A glossy black nose shows through a window in a toy cow's muzzle. It is small enough to choke on, so it must never come out.

Datum: top of the neck; −y forward, z up; mm.

- Window: a hexagon 9.6 wide at mid height, 7.1 at top and bottom, 5.2 high, centred at z 16.3. Its rear edge has a 0.3 chamfer.
- The seat round the window, behind the muzzle's skin, is flat and faces rearward at y −22.
- The muzzle's skin in front of it is at about y −24.9 in the middle.
- A round post on the face, 6 across, ends at y −21 behind the nose and can back it.
- Pull: 90 N forward. No glue.
- The nose should stand slightly proud of the skin.
- Yearly need: 200,000.

The safest way to hold a small piece is to make it too big for its hole. So the nose goes in from behind, with a flange 1 mm wider all round and 1 mm thick. The flange fills the space between the muzzle's seat and the post, which leaves it nowhere to go.

After the window's chamfer about 18 mm² of flange still bears on the seat, so 90 N gives 5 MPa. Moulded ABS carries that easily, and its black gloss comes from the tool.

The visible hexagon is 9.4 mm wide and 5 mm high, which leaves 0.1 mm round it. Its front follows the muzzle's curve, 0.4 mm proud. A pocket 2.5 mm deep in the back keeps the front 1.5 to 1.8 mm thick, so it doesn't sink. The pocket is only 2.6 mm high, so the 6 mm post still bears on its edges.

The model, in FreeCAD:

```python
"""Nose."""

import math

import FreeCAD as App
import Part
from FreeCAD import Vector

DRAFT = 1
HEAD = ((0, 10, 9.6, 9.6), (2, 15, 13.4, 13), (5, 19.4, 17.8, 16.8), (9, 22.4, 22, 20.2), (14, 23.6, 24.7, 22.4), (18, 23.3, 24.6, 23.2), (22.5, 22.1, 22.1, 23.1),
        (27, 20.7, 19.9, 22.7), (31, 19.9, 19.2, 22.3), (35, 19.1, 18.8, 21.5), (39, 17.7, 17.8, 20), (43, 15.4, 15.9, 17.3), (47, 11.9, 12.5, 13.1), (50, 7.3, 7.5, 7.7), (51.6, 1.8, 1.8, 1.8))  # z, half width, depth in front, depth behind
NOSE_Z, NOSE_W, NOSE_FLAT, NOSE_H, NOSE_PROUD = 16.3, 9.4, 7, 5, 0.4
NOSE_SEAT = -22
NOSE_FLANGE = 1
NOSE_FLANGE_T = 1


def contour(rows, column):
    """Points (size, z) close together on the curve through one column of the rows."""
    curve = Part.BSplineCurve()
    curve.interpolate([Vector(row[column], row[0], 0) for row in rows])
    return [(p.x, p.y) for p in curve.toShape().discretize(Number=301)]


def size_at(points, z):
    for (a, za), (b, zb) in zip(points, points[1:]):
        if z <= zb:
            break
    return a + (b - a) * (z - za) / (zb - za)


def levels(rows, count=30):
    """The half width and front depth at even steps along the seam."""
    curves = [contour(rows, column) for column in (1, 2)]
    heights = [z for _, z in curves[0][1:-1]]
    heights = [rows[0][0], *(heights[round(k * (len(heights) - 1) / count)] for k in range(1, count)), rows[-1][0]]
    return [(z, *(size_at(c, z) for c in curves)) for z in heights]


def half_oval(z, half, depth):
    turns = [k * math.pi / 12 for k in range(13)]
    points = [Vector(half * math.cos(t), -depth * math.sin(t), z) for t in turns]
    arc = Part.BSplineCurve()
    arc.interpolate(Points=points, Parameters=turns,
                    InitialTangent=Vector(0, -depth, 0), FinalTangent=Vector(0, depth, 0))
    return Part.Wire([arc.toShape(), Part.makeLine(points[-1], points[0])])


def skin(rows):
    """The front half of a sculpted solid, from the plane at y = 0."""
    return Part.makeLoft([half_oval(*level) for level in levels(rows)], True)


def nose_outline(grow, y, inset=0.0):
    """The outline in the plane at y, with every side moved inward by inset."""
    w, flat, h = NOSE_W / 2 + 1.1 * grow, NOSE_FLAT / 2 + 0.6 * grow, NOSE_H / 2 + grow
    slope = (w - flat) / h
    w -= inset * math.hypot(1, slope)
    h -= inset
    flat = w - slope * h
    corners = [(w, 0), (flat, h), (-flat, h), (-w, 0), (-flat, -h), (flat, -h), (w, 0)]
    return Part.makePolygon([Vector(x, y, NOSE_Z + z) for x, z in corners])


def drafted(grow, y, length):
    """The outline drawn out toward the front from y, narrowing by the draft."""
    inset = length * math.tan(math.radians(DRAFT))
    return Part.makeLoft([nose_outline(grow, y), nose_outline(grow, y - length, inset)], True, True)


nose = drafted(0, NOSE_SEAT, 6)
nose = nose.common(skin(HEAD).translated(Vector(0, -NOSE_PROUD, 0)))
flange = Part.Face(nose_outline(NOSE_FLANGE, NOSE_SEAT)).extrude(Vector(0, NOSE_FLANGE_T, 0))
nose = nose.fuse(flange).removeSplitter()
nose = nose.cut(drafted(-1.2, NOSE_SEAT + NOSE_FLANGE_T, 2.5))

result = nose
Part.show(result)
```
